- The fulcrum of a clamping lever: it joins a pawl to the lever's two cheeks, and the pawl must keep turning on it.
- Datum: middle plane between the cheeks.
- Cheeks: 2 mm thick, inner faces 6.75 mm either side. Holes are 7 mm in the far cheek and 5 mm in the near one.
- Pawl: 7 mm thick, centred, hole 7 mm.
- A loose ring with a 7.6 mm bore sits on each side of the pawl.
- Worst load: 5 kN from the pawl, square to the axis, shared by the cheeks.
- It goes in from the far side and must never work loose.
- Damp, with occasional oil.
- 10,000 needed yearly.

Bending decides this rivet. With 5 kN spread over the pawl's 7 mm and the cheeks 15.5 mm apart between centres, the moment is 15 N m. On a 6.85 mm stem that is about 475 MPa. Soft wire would yield, so the stem is induction hardened, while the tail stays soft enough to spin. 23MnB4 allows both, and it cold heads well.

The stem has 0.15 mm of play in the pawl. It ends in a shoulder level with the near cheek's inner face. Spinning the 5 mm tail therefore grips only that cheek, between the shoulder and an 8.2 mm dome, and cannot pinch the pawl.

The far end has a plain head, 10 mm across and 2 mm thick. Zinc plating covers the damp. Hydrogen from the plating bath can crack a stem left at full hardness, so it is tempered to 300 to 350 HV before plating. It then yields above 700 MPa, still well over the 475 MPa in bending. A sample still needs a proof load, because this is among the most highly stressed pieces in the joint.

The model, in CadQuery:

```python
"""Pawl rivet."""

import math

import cadquery as cq

SHEET, LEVER_W = 2, 17.5
HOLE_PLAY = 0.15
HEAD_H = 2
RIVET_HOLE, RIVET_TAIL, RIVET_HEAD = 7, 5, 10
DOME_D, DOME_H, DOME_RIM = 8.2, 2, 0.6


def rivet_section(hole, tail, head):
    """Head, stem and shoulder of a rivet, from its axis."""
    far, stem, shoulder = -LEVER_W / 2, (hole - HOLE_PLAY) / 2, LEVER_W / 2 - SHEET
    return [(0, far - HEAD_H), (head / 2, far - HEAD_H), (head / 2, far), (stem, far), (stem, shoulder), (tail / 2, shoulder)]


near = LEVER_W / 2
dome_rise = DOME_H - DOME_RIM
dome_r = ((DOME_D / 2) ** 2 + dome_rise**2) / (2 * dome_rise)
half_angle = math.asin(DOME_D / 2 / dome_r) / 2

rivet = (
    cq.Workplane("XZ")
    .polyline(
        rivet_section(RIVET_HOLE, RIVET_TAIL, RIVET_HEAD)
        + [(RIVET_TAIL / 2, near), (DOME_D / 2, near), (DOME_D / 2, near + DOME_RIM)]
    )
    .threePointArc(
        (dome_r * math.sin(half_angle), near + DOME_H - dome_r * (1 - math.cos(half_angle))),
        (0, near + DOME_H),
    )
    .close()
    .revolve(360, (0, 0, 0), (0, 1, 0))
    .faces("<Z")
    .edges()
    .fillet(0.5)
)

result = rivet
```
